A ball screw raises a loaded hood by pulling on two cranks, and this part passes the pull from the screw's nut to them. The nut has a 36 mm body, 41 mm long, and a flange with four M6 screws on a 47 mm circle. The cranks stand 86 mm apart, one each side of the screw. They turn on 16 mm shoulder screws with M12 threads, over 2.5 mm washers, and need 0.5 mm of play each side. The pull is 5.6 kN in use and 10 kN at the drive's limit, and the cranks swing ±30°. Eighty a year are needed, for dry indoor use.

The two crank pins should lie on one line through the screw's axis, or the pull would bend the screw. So one solid block holds both nut and pins. Its width follows from the cranks: 86 − 2 × (2.5 + 0.5) = 80 mm.

The 36 mm bore takes the nut's body, and the flange sits on the face that the lift presses. The four M6 screws then only hold the nut in place. Their holes are tapped 12 mm deep.

The M12 threads cross the bore at mid-length of the 40 mm block. Each side wall is 22 mm thick there, and a screw enters 15.5 mm, so it stops short of the nut. A height of 60 mm leaves 12 mm above and below the bore.

It is milled from C45, which holds threads better than mild steel, and blackened, which adds almost nothing to the bore.

The part in FreeCAD (millimetres):

```python
"""Nut block."""

import math
import FreeCAD as App
import Part
from FreeCAD import Vector

BLOCK_W = 80
BLOCK_H = 60
NUT_BLOCK_L = 40
BALL_NUT_D = 36
CENTRE = [(0, 0)]


def polar(r, angle):
    return (r * math.cos(math.radians(angle)), r * math.sin(math.radians(angle)))


def bolt_circle(d, count, start=0):
    return [polar(d / 2, start + 360 * k / count) for k in range(count)]


BALL_NUT_BOLTS = bolt_circle(47, 4, 45)


def holes(shape, d, z0, z1, at=CENTRE):
    for x, y in at:
        shape = shape.cut(Part.makeCylinder(d / 2, z1 - z0, Vector(x, y, z0)))
    return shape


part = Part.makeBox(BLOCK_W, BLOCK_H, NUT_BLOCK_L, Vector(-BLOCK_W / 2, -BLOCK_H / 2, 0))
part = holes(part, BALL_NUT_D, 0, NUT_BLOCK_L)
bore_edges = [e for e in part.Edges if isinstance(e.Curve, Part.Circle) and e.BoundBox.ZMax < 0.01]
part = part.makeChamfer(0.5, bore_edges)
part = holes(part, 6, 0, 12, BALL_NUT_BOLTS)
part = holes(part, 5, 0, 15, BALL_NUT_BOLTS)
part = part.cut(Part.makeCylinder(12 / 2, BLOCK_W, Vector(-BLOCK_W / 2, 0, NUT_BLOCK_L / 2), Vector(1, 0, 0)))

result = part
Part.show(result)
```
